- Closes the round pocket at the elbow end of a robot's upper arm, where a reducer's grease plug is reached at service.
- Seat: a machined ring, 122 mm inside and 155.7 mm outside, with six M5 threads, 12 mm deep, evenly spaced on a 138 mm circle.
- The pocket is dry, so the cover keeps out dust and splash but holds no pressure.
- It rides on a moving arm, 755 mm from the shoulder axis, where mass counts.
- A cable hose swings past, at least 30 mm outside the seat.
- Taken off and refitted by hirers' fitters.
- 300 a year.

Nothing loads this cover except its screws and the odd knock, so a flat disc is enough. I cut it by laser from 2 mm 5052-H32 sheet. It weighs about 100 g; the same disc in steel would weigh nearly three times as much, out on the arm.

The disc is 154 mm across. It covers the 122 mm opening with 16 mm of overlap all round and stays just inside the seat's edge, so there is no lip to catch a sleeve or a hose.

Six plain 5.5 mm holes take the M5 screws, whose heads stand on the face. With 2 mm of sheet there is no depth to sink them, and the hose leaves room. The hole pattern is even, so the cover fits in any of six positions. The edges are tumbled before painting.

The model, in CadQuery:

```python
"""Top cover."""

import cadquery as cq

CLEARANCE = {3: 3.4, 4: 4.5, 5: 5.5, 6: 6.6, 8: 9, 10: 11}

d = 154  # diameter
COVER_THICK = 2

cover = (
    cq.Workplane("XY")
    .circle(d / 2)
    .extrude(COVER_THICK)
    .faces(">Z")
    .workplane(origin=(0, 0, COVER_THICK))
    .polarArray((d - 16) / 2, 0, 360, 6)
    .hole(CLEARANCE[5])
)

result = cover
```
